A toy servo's last reduction takes the full twist of a child's hand, up to the point where a clutch slips at 0.25 N m on the output gear. Design the gear that drives that output gear.

Heights from its underside:
1. It runs on a steel pin of 1.2 mm.
2. An acetal pinion drives it: module 0.4, 10 teeth, shift +0.3, 9 mm away, heights -0.3 to 2.8.
3. It drives the output gear: module 0.4, 35 teeth, shift -0.3, 9 mm away, heights 2.9 to 6.3.
4. The pressure angle is 20 degrees.
5. Neighbours leave free the heights from -0.1 to 6.7.
6. Grease is present. We need 20,000 a year.

At slip the output gear, 7 mm in pitch radius, pushes back with 250 / 7 = 36 N. On the shared face of 3.4 mm, with module 0.4 and a form factor of about 0.33, the tooth root sees 36 / (3.4 x 0.4 x 0.33), or 80 MPa. Acetal yields below that. Nylon with 30 % glass does not, and it still moulds in one shot with both sets of teeth.

The distances ask for 35 teeth on the wheel and 10 on the pinion. The wheel is 2.6 wide and sees only about 10 N, so the acetal pinion that drives it is safe. The pinion is 4.0 long, so the output gear's whole face stays in mesh through the end play.

A shift of +0.3 thickens the pinion's teeth at the root and leaves about 1 mm of wall round the 1.32 bore. The gate is sunk in a dimple in the underside, so its mark cannot rub. The total height of 6.6 leaves 0.1 at each end.

CAD program (CadQuery, mm):

```python
"""Third gear."""

import math
import cadquery as cq

PRESSURE_ANGLE = 20
BACKLASH = 0.06  # off each tooth, in modules
SHIFT = 0.3  # on the pinions; the wheels take it back
ADDENDUM, DEDENDUM = 0.95, 1.2
PIN_RUN = 0.12
BORE_LEAD = 0.2  # chamfer on bores under 2 mm
DIMPLE = (1.4, 0.4)  # wide and deep: the gate's pip stays below the running face
GATE_R = {"first": 2.4, "second": 4, "wheel": 3.5, "hub": 5, "shaft": 3.2, "spindle": 2.2}
FINE, COARSE = 0.3, 0.4  # modules
SERVO_STAGES = [(FINE, 8, 27), (FINE, 10, 50), (COARSE, 10, 35), (COARSE, 10, 35)]  # module, pinion, wheel
SERVO_GEARS = [(27.6, 1.4, 3.5), (29.3, 1.6, 4.7), (31.2, 2.6, 6.6)]  # underside, width of the wheel, whole height
SERVO_PIN_D = 1.2


def teeth(module, count, shift, z):
    """An involute gear between the heights z, with a tooth on +x."""
    alpha = math.radians(PRESSURE_ANGLE)
    pitch = module * count / 2
    base, tip, root = pitch * math.cos(alpha), pitch + module * (ADDENDUM + shift), pitch - module * (DEDENDUM - shift)
    involute = lambda a: math.tan(a) - a
    half = lambda r: (math.pi / 2 + 2 * shift * math.tan(alpha) - BACKLASH) / count + involute(alpha) - involute(math.acos(min(base / r, 1)))
    polar = lambda r, a: (r * math.cos(a), r * math.sin(a))
    step, middle = 2 * math.pi / count, (root + tip) / 2
    outline = cq.Workplane("XY", origin=(0, 0, z[0])).moveTo(*polar(root, -half(root)))
    for k in range(count):
        a = k * step
        if k:
            outline = outline.lineTo(*polar(root, a - half(root)))
        outline = (
            outline.threePointArc(polar(middle, a - half(middle)), polar(tip, a - half(tip)))
            .lineTo(*polar(tip, a + half(tip)))
            .threePointArc(polar(middle, a + half(middle)), polar(root, a + half(root)))
        )
    return outline.close().extrude(z[1] - z[0])


def compound_gear(driven, driving, wide, high, pin, gate=GATE_R["wheel"]):
    """The wheel of one stage under the pinion of the next."""
    bore = pin + PIN_RUN
    return (
        teeth(driven[0], driven[2], -SHIFT, (0, wide))
        .union(teeth(driving[0], driving[1], SHIFT, (wide, high)))
        .faces("<Z")
        .workplane(origin=(0, 0, 0))
        .cskHole(bore, bore + 2 * BORE_LEAD, 90)
        .faces("<Z")
        .workplane(origin=(0, 0, 0))
        .center(gate, 0)
        .hole(*DIMPLE)
    )


result = compound_gear(*SERVO_STAGES[2:4], *SERVO_GEARS[2][1:], SERVO_PIN_D)
```
